This is the shaft of a 5,000 rpm servo motor, built 1,500 times a year. From its front face it carries a seal lip on 24 mm at 25 to 32 mm, bearings of 25 mm bore at 43 to 58 mm and 20 mm bore at 250 to 264 mm, a magnet core of 32 mm bore at 91 to 183 mm, a brake hub of 25 mm bore at 200 to 220 mm with an 8 x 7 x 18 key and a 0.5 mm shim on each side, and an encoder of 12 mm bore from 272 to 296 mm, held by an M5 screw. A pinion with an 8.52 x 20 mm shank and a 3 mm cross pin at 12 mm plugs into the front; an emergency stop brings 10.4 N m and a 2.2 kN side force 7.5 mm ahead of the face, and brake hub and rear bearing must not move along the shaft.

Everything slides on from one end or the other, so the shaft steps down both ways from a 38 mm collar, which stops the core at 91 mm.

The side force bends the shaft by 2.2 kN × 58 mm = 128 N m at the front bearing. In the 24.4 mm undercut at that bearing's rear shoulder about 124 N m remain, or 87 MPa. Quenched and tempered 42CrMo4 carries that and can be hardened under the seal.

The shaft is turned from bar and ground between centres. Bearing seats are 0.01 mm oversize and the core's seat 0.04 mm. Two ring grooves, behind the brake hub and the rear bearing, keep both in place. The pinion's bore is 8.5 mm and 3 mm deeper than the shank, so the pinion's tooth ends come to rest on the front face. A cross hole takes the pin, and the rear end is tapped M5.

CAD program (FreeCAD, mm):

```python
"""Rotor shaft."""

import math

import FreeCAD as App
import Part
from FreeCAD import Vector

LEAD_IN = 0.5
PRESS = {8.5: 0.02, 16: 0.035, 24: 0.045, 32: 0.04, 38: 0.06}  # ground shaft over its hub, by diameter
JOURNAL = 0.01  # k6 under a bearing's inner ring
SEAT = 0.02  # P9 beside a key
RELIEF_WIDTH, RELIEF_DEPTH = 2, 0.3  # undercut at each ground shoulder
PITCH = {3: 0.5, 4: 0.7, 5: 0.8, 6: 1, 8: 1.25, 10: 1.5, 16: 2}
PINION_1_WIDTH = 14
PINION_1_X = 126
SHANK_D = 8.5
SHANK_LENGTH = 20
CROSS_PIN = 3
CROSS_PIN_AT = 12
STATOR_X = 237
STATOR_LENGTH = 80
INPUT_SEAL_BORE = 24
FRONT_BEARING_BORE, FRONT_BEARING_WIDTH, FRONT_BEARING_X = 25, 15, 183  # 6205, floating
REAR_BEARING_BORE, REAR_BEARING_WIDTH = 20, 14
REAR_BEARING_X = 390
BRAKE_CLIP_GROOVE, REAR_CLIP_GROOVE = 23.9, 19
CLIP_THICK = 1.2
CLIP_SLOT = CLIP_THICK + 0.1
BRAKE_SHIM_WIDTH = 0.5
ROTOR_X, ROTOR_END_X = PINION_1_X + PINION_1_WIDTH, 436
CORE_LAND = 6
CORE_BORE, CORE_WIDTH, CORE_X = 32, STATOR_LENGTH + 2 * CORE_LAND, STATOR_X - CORE_LAND
BRAKE_HUB_BORE, BRAKE_HUB_WIDTH, BRAKE_HUB_X = 25, 20, 340
BRAKE_KEY_WIDTH, BRAKE_KEY_HEIGHT, BRAKE_KEY_LENGTH, BRAKE_KEY_SHAFT_DEPTH = 8, 7, 18, 4
ENCODER_BORE = 12
ENCODER_X = 414


def stepped(steps, lead=LEAD_IN):
    """(diameter, z) corners along steps of (diameter, z at its end), from z = 0, each outside corner broken by lead."""
    points, sizes, start = [], [0, *(d for d, _ in steps), 0], 0
    for before, (d, end), after in zip(sizes, steps, sizes[2:]):
        rise, fall = min(lead, (d - before) / 2), min(lead, (d - after) / 2)
        points += [(d - 2 * rise, start), (d, start + rise)] if rise > 0 else [(d, start)]
        points += [(d, end - fall), (d - 2 * fall, end)] if fall > 0 else [(d, end)]
        start = end
    return points


def revolved(points):
    """The closed section of (diameter, z) corners, revolved about z."""
    corners = [Vector(d / 2, 0, z) for d, z in points]
    section = Part.Face(Part.makePolygon(corners + corners[:1]))
    return section.revolve(Vector(0, 0, 0), Vector(0, 0, 1), 360)


def turned(points):
    """A body of revolution under an outline of (diameter, z) corners."""
    return revolved([(0, points[0][1]), *points, *([(0, points[-1][1])] if points[-1][0] else [])])


def drill_point(d):
    return d / 2 / math.tan(math.radians(70))


def centre_depth(mouth):
    return mouth / 2 / math.tan(math.radians(30))


def tap_drill(d):
    return round(d - PITCH[d] + 0.01, 1)


def drilled_depth(d, thread):
    return thread + 3 * PITCH[d]


def drilled(d, depth):
    """A blind hole that ends in the drill's point."""
    return turned([(d, 0), (d, -depth), (0, -depth - drill_point(d))])


def tapped(d, thread):
    """A blind metric thread over its core hole."""
    core, depth = tap_drill(d), drilled_depth(d, thread)
    return turned([(d, 0), (d, -thread), (core, -thread), (core, -depth), (0, -depth - drill_point(core))])


def groove(d0, d1, z, width):
    """A square groove between two diameters, from z on."""
    return revolved([(d0, z), (d1, z), (d1, z + width), (d0, z + width)])


def keyseat(width, height, length, floor, middle):
    """A shaft's keyseat, which opens toward +x."""
    r = (width - SEAT) / 2
    low, high = middle - length / 2 + r, middle + length / 2 - r
    a, b = Vector(floor, -r, low), Vector(floor, -r, high)
    c, d = Vector(floor, r, high), Vector(floor, r, low)
    outline = Part.Wire([
        Part.LineSegment(a, b).toShape(),
        Part.Arc(b, Vector(floor, 0, high + r), c).toShape(),
        Part.LineSegment(c, d).toShape(),
        Part.Arc(d, Vector(floor, 0, low - r), a).toShape(),
    ])
    return Part.Face(outline).extrude(Vector(height, 0, 0))


def grooves(steps, slots, ground):
    """(outside, floor, z, width) of the ring grooves, and of the undercuts beside ground shoulders."""
    found = []
    for floor, z, width in slots:
        found.append((next(d for d, end in steps if end > z), floor, z, width))
    for k in ground:
        d, end = steps[k]
        start = steps[k - 1][1] if k else 0
        floor = round(d - 2 * RELIEF_DEPTH, 1)
        if k and steps[k - 1][0] > d + 1:
            found.append((d, floor, start, RELIEF_WIDTH))
        if k + 1 < len(steps) and steps[k + 1][0] > d + 1:
            found.append((d, floor, end - RELIEF_WIDTH, RELIEF_WIDTH))
    return found


def turn_shaft(steps, slots, ground, centres):
    """The turned body."""
    cuts = [groove(floor, outside + 0.2, z, width) for outside, floor, z, width in grooves(steps, slots, ground)]
    for mouth, end, way in zip(centres, (0, steps[-1][1]), (1, -1)):
        cuts.append(turned([(mouth, end), (0, end + way * centre_depth(mouth))]))
    return turned(stepped(steps)).cut(cuts).removeSplitter()


FRONT_BEARING_END_X, REAR_BEARING_END_X = FRONT_BEARING_X + FRONT_BEARING_WIDTH, REAR_BEARING_X + REAR_BEARING_WIDTH
BRAKE_CLIP_X = BRAKE_HUB_X + BRAKE_HUB_WIDTH + BRAKE_SHIM_WIDTH
ENCODER_HUB_X, ENCODER_THREAD = ENCODER_X - 2, 15
ROTOR_LENGTH = ROTOR_END_X - ROTOR_X

# steps of (diameter, station at its end)
stations = [
    (INPUT_SEAL_BORE, FRONT_BEARING_X - 4),
    (FRONT_BEARING_BORE + JOURNAL, FRONT_BEARING_END_X),
    (31, CORE_X - 5),
    (38, CORE_X),
    (CORE_BORE + PRESS[CORE_BORE], CORE_X + CORE_WIDTH),
    (30, BRAKE_HUB_X - BRAKE_SHIM_WIDTH),
    (BRAKE_HUB_BORE + JOURNAL, REAR_BEARING_X),
    (REAR_BEARING_BORE + JOURNAL, REAR_BEARING_END_X + 4),
    (18, ENCODER_HUB_X),
    (ENCODER_BORE - 0.02, ROTOR_END_X),
]
steps = [(d, x - ROTOR_X) for d, x in stations]
slots = [
    (BRAKE_CLIP_GROOVE, BRAKE_CLIP_X - ROTOR_X, CLIP_SLOT),
    (REAR_CLIP_GROOVE, REAR_BEARING_END_X - ROTOR_X, CLIP_SLOT),
]
ground = [0, 1, 4, 6, 7, 9]  # the steps that are ground
centres = (9.5, 6.5)  # the mouths of the 60 degree centres at its ends

shaft = turn_shaft(steps, slots, ground, centres)
shaft = shaft.cut(keyseat(
    BRAKE_KEY_WIDTH, BRAKE_KEY_HEIGHT, BRAKE_KEY_LENGTH,
    BRAKE_HUB_BORE / 2 - BRAKE_KEY_SHAFT_DEPTH,
    BRAKE_HUB_X + BRAKE_HUB_WIDTH / 2 - ROTOR_X,
))
shaft = shaft.cut(drilled(SHANK_D, SHANK_LENGTH + 3).rotated(Vector(0, 0, 0), Vector(1, 0, 0), 180))
shaft = shaft.cut(Part.makeCylinder(
    CROSS_PIN / 2, 2 * INPUT_SEAL_BORE, Vector(-INPUT_SEAL_BORE, 0, CROSS_PIN_AT), Vector(1, 0, 0)))
shaft = shaft.cut(tapped(5, ENCODER_THREAD).translated(Vector(0, 0, ROTOR_LENGTH)))

result = shaft
Part.show(result)
```
